Needed: 2,000 a year of the disc that ends a relay coil at its yoke. Both ends of the winding come out through it. Radii are from the coil's axis.
- Core: 11 mm in diameter. The disc sits between the winding and a flat steel yoke, in a space of 4.5 mm.
- Yoke: a horizontal bar that covers everything up to 7.5 mm below the axis.
- Winding: starts on the core and ends at radius 15.8 mm. Both leads, cotton-covered and up to 1.2 mm thick, must come out below the yoke, without crossing the turns. The finish then goes down to the deck, the start across to the other coil's start.
- Cover: a tube of 35.1 mm bore, cemented over the disc.
- Turns and leads may stand 100 V from core and yoke.
- Tooling money does not stretch to a mould.

The difficulty is the first lead: it starts at the core, right behind the yoke. The disc therefore has to be thick enough to hide the wire on its way out. I make it 4.4 mm thick, nearly all the space there is, from black phenolic laminate rod.

One slot, 2 mm wide, runs from the bore down to radius 11 mm. The lead passes outwards inside the disc's thickness and emerges below the yoke's edge at 7.5 mm. But the slot is cut right through, so the disc does not insulate the lead from core, yoke and end turns there: without more, only its cotton would stand against the 100 V. Before the coil is wound, the start lead therefore gets a PTFE sleeve of 1.3 mm bore and 0.2 mm wall, from the first turn until it is clear of the yoke. At 1.7 mm outside, it fits the slot with 0.3 mm to spare. The model below shows only the disc.

The last turn needs only a notch. It is also 2 mm wide and opens from radius 15.6 mm through the rim, so the finish leaves straight over the top layer. Between slot and notch, 4.6 mm of laminate keeps the two leads apart.

The outside is 34.8 mm and the bore 11.1 mm, both slip fits with room for cement. The disc is turned first and then slotted in a mill.

The part in FreeCAD (millimetres):

```python
"""Rear head. The winding's side lies on z = 0, and +y points down in the relay."""

import FreeCAD as App
import Part
from FreeCAD import Vector

SOLDER_GAP = 0.05
CORE_D = 11
HEAD_BORE = CORE_D + 2 * SOLDER_GAP                 # the disc slides on and is cemented; the yoke takes the winding's thrust
COIL_D = 38.1
COVER_WALL = 1.5
COVER_BORE = COIL_D - 2 * COVER_WALL
HEAD_D = COVER_BORE - 0.3                           # cemented in the cover
REAR_HEAD_T = 4.4
LEAD_W, START_R, FINISH_R = 2, 10, 16.6             # the start lead, in its PTFE sleeve, leaves by a slot from the core, the finish by a notch over the last layer
LEAD_SLOTS = [((0, CORE_D / 2 - LEAD_W), (0, START_R)), ((0, FINISH_R), (0, COIL_D / 2))]


def slots(runs, width, start, end):
    """Round-ended slots, cut along z."""
    r = width / 2
    cuts = []
    for (x, a), (_, b) in runs:
        outline = Part.Wire([
            Part.LineSegment(Vector(x + r, a, start), Vector(x + r, b, start)).toShape(),
            Part.Arc(Vector(x + r, b, start), Vector(x, b + r, start), Vector(x - r, b, start)).toShape(),
            Part.LineSegment(Vector(x - r, b, start), Vector(x - r, a, start)).toShape(),
            Part.Arc(Vector(x - r, a, start), Vector(x, a - r, start), Vector(x + r, a, start)).toShape(),
        ])
        cuts.append(Part.Face(outline).extrude(Vector(0, 0, end - start)))
    return Part.makeCompound(cuts)


head = Part.makeCylinder(HEAD_D / 2, REAR_HEAD_T)
head = head.cut(Part.makeCylinder(HEAD_BORE / 2, REAR_HEAD_T))
head = head.cut(slots(LEAD_SLOTS, LEAD_W, 0, REAR_HEAD_T)).removeSplitter()

result = head
Part.show(result)
```
